The barrel is the wall of a bee smoker's fire can. Heights are from the ground, radii from the can's axis.

- Fuel: at least 1 litre above a grate at 43.5 mm, smouldering at 350 °C. The 95 mm grate goes in from above.
- Bottom: a separate dish joins the foot, its rim 2.5 to 6 mm up.
- Lid collar: bore radius 51.4 mm, held by friction. Its foot is a rounded curl, 3.2 mm thick, centred at radius 53 and height 181.5 mm. Two rivet tails stand 0.9 mm inside the bore at the front, 191 mm up.
- Hinge leaf: 7.6 mm high, two 2.5 mm rivets at 170.4 mm, 16° either side of the front.
- Air tube: 20 mm outside, at the back, 26 mm up, put in from inside.
- Guard: eight wire tips, up to 154.6 mm high at radius 53, must not ride up.
- Outdoors; 100,000 a year.

Heat and damp call for stainless 304. A drawn can this deep needs several draws, so I roll 0.5 mm sheet to 102 mm outside and weld one seam.

- **Foot:** the edge turns in 30°, so the bottom's rim can lock under it.
- **Guard bead:** 161 mm up and 2 mm proud, it stops the wire tips.
- **Stop bead:** at 178.4 mm, it carries the collar's curl. The hinge leaf fits between the two beads.
- **Neck:** from 183 mm the wall tapers 8°, which leads the collar on and clears the rivet tails.
- **Pips:** two, at the sides and 188 mm up, bear on the collar's bore. Struck only to the bore's own radius, 51.4 mm, they would touch it and hold nothing. Each is struck 0.3 mm further out, to radius 51.7 mm, so that the lid springs the neck oval and is gripped.
- **Mouth:** the edge is hemmed inwards, so no raw edge meets the glove. It leaves 96.8 mm for the grate.
- **Holes:** 2.6 mm for the rivets and 21.5 mm for the tube, pierced in the flat.

The part in build123d (millimetres):

```python
"""Barrel."""

from math import copysign, cos, radians, sin, sqrt
from build123d import *

SHEET = 0.5  # can and lid, from mirror-finish coil
LEAF = 1.2
CAN_R, CAN_TOP = 51, 192
BEAD_Z = 161
BEAD, STOP_BEAD = (40, 3, 5.5), (55, 1.5, 2.5)  # flank angle, root radius, crest radius
NECK_Z, NECK_TAPER, NECK_R = 183, 8, 4  # the neck narrows, which leads the lid on and clears its swing and its rivets
HEM = 2  # the mouth's edge is turned in
PIP_Z, PIP_R = 188, 3  # two pips high on the neck hold the lid by friction
PIP_GRIP = 0.3  # they are struck so far beyond the collar's bore, and the lid springs the neck oval
TUCK, TUCK_R, TUCK_L = 30, 2, 1.5  # the seam is rolled under, which locks the bottom in
AIR_Z = 26
TUBE_HOLE = 21.5
LID_PLAY = 0.4
CURL_Z, CURL_R = 181.5, 1.35
EAR_Z = 170.4
EAR_ANGLE = 16
HINGE_HOLE = 2.6
WIRE = 2.5
CAN_BOTTOM = WIRE + 1.5 * SHEET
BORE_R = CAN_R + LID_PLAY
COLLAR_R = BORE_R + SHEET


def sind(angle):
    return sin(radians(angle))


def cosd(angle):
    return cos(radians(angle))


def bent_line(start, rows):
    """A centre line from the location start along its x, and the location at its end. A row: straight, turn about the line, bend toward y, radius."""
    at, edges = start, []
    for straight, turn, angle, radius in rows:
        if straight:
            edges.append(Edge.make_line(at.position, (at * Pos(straight)).position))
        at = at * Pos(straight) * Rot(X=turn)
        if angle:
            side = copysign(radius, angle)
            places = [at * Pos(Y=side) * Rot(Z=angle * part) * Pos(Y=-side) for part in (0, 0.5, 1)]
            edges.append(Edge.make_three_point_arc(*(place.position for place in places)))
            at = places[-1]
    return Wire(edges), at


def wall_line(r, z, heading, rows):
    """The middle line of a round wall, from r, z. A row: straight, bend, radius."""
    return bent_line(Pos(r, z) * Rot(Z=heading), [(straight, 0, angle, radius) for straight, angle, radius in rows])[0]


def sheet_ring(line):
    with BuildPart() as ring:
        with BuildSketch(Plane.XZ):
            trace(line, line_width=SHEET)
        revolve(axis=Axis.Z)
    return ring.part


def radial(angle, r, z):
    """A place on the can's wall, with z pointing out; the angle counts from the front, which is at -X."""
    return Rot(Z=angle) * Plane((-r, 0, z), x_dir=(0, -1, 0), z_dir=(-1, 0, 0)).location


def bead(straight, flank, root, crest):
    return [(straight, -flank, root), (0, 2 * flank, crest), (0, -flank, root)]


def bead_half(flank, root, crest):
    return (root + crest) * sind(flank)


STOP_CREST_R = CAN_R - SHEET / 2 + STOP_BEAD[1] - sum(STOP_BEAD[1:]) * cosd(STOP_BEAD[0])  # centre of the crest's arc
STOP_Z = CURL_Z - sqrt((STOP_BEAD[2] + CURL_R + SHEET) ** 2 - (COLLAR_R - SHEET / 2 + CURL_R - STOP_CREST_R) ** 2)  # the collar's curl lies on it
EAR_RIVETS = [radial(side * EAR_ANGLE, CAN_R + LEAF, EAR_Z) for side in (1, -1)]
TUCK_TOP = CAN_BOTTOM + TUCK_L * cosd(TUCK) + TUCK_R * sind(TUCK)


def dome(radius, height):
    """The top of a ball about the origin."""
    with BuildPart() as cap:
        Sphere(radius, rotation=(90, 90, 0))
        split(bisect_by=Plane.XY.offset(radius - height))
    return cap.part


def barrel_line():
    rows = [(TUCK_L, TUCK, TUCK_R), *bead(BEAD_Z - bead_half(*BEAD) - TUCK_TOP, *BEAD)]
    rows += bead(STOP_Z - bead_half(*STOP_BEAD) - BEAD_Z - bead_half(*BEAD), *STOP_BEAD)
    neck = (CAN_TOP - 1.5 * SHEET - NECK_Z - NECK_R * sind(NECK_TAPER)) / cosd(NECK_TAPER)
    rows += [(NECK_Z - STOP_Z - bead_half(*STOP_BEAD), NECK_TAPER, NECK_R), (neck, 180, SHEET), (HEM, 0, 0)]
    return wall_line(CAN_R - SHEET / 2 - TUCK_L * sind(TUCK) - TUCK_R * (1 - cosd(TUCK)), CAN_BOTTOM, 90 - TUCK, rows)


pip_h = LID_PLAY + PIP_GRIP + (PIP_Z - NECK_Z) * sind(NECK_TAPER) + SHEET / 2
pip, dent = dome(PIP_R, pip_h), dome(PIP_R - SHEET, pip_h)
with BuildPart() as barrel:
    add(sheet_ring(barrel_line()))
    with Locations(*(radial(angle, BORE_R + PIP_GRIP - PIP_R, PIP_Z) * Rot(X=-NECK_TAPER) for angle in (90, -90))):
        add(pip)
        add(dent, mode=Mode.SUBTRACT)
    with Locations(*EAR_RIVETS):
        Cylinder(HINGE_HOLE / 2, 6, mode=Mode.SUBTRACT)
    with Locations(radial(180, CAN_R, AIR_Z)):
        Cylinder(TUBE_HOLE / 2, 10, mode=Mode.SUBTRACT)

result = barrel.part
```
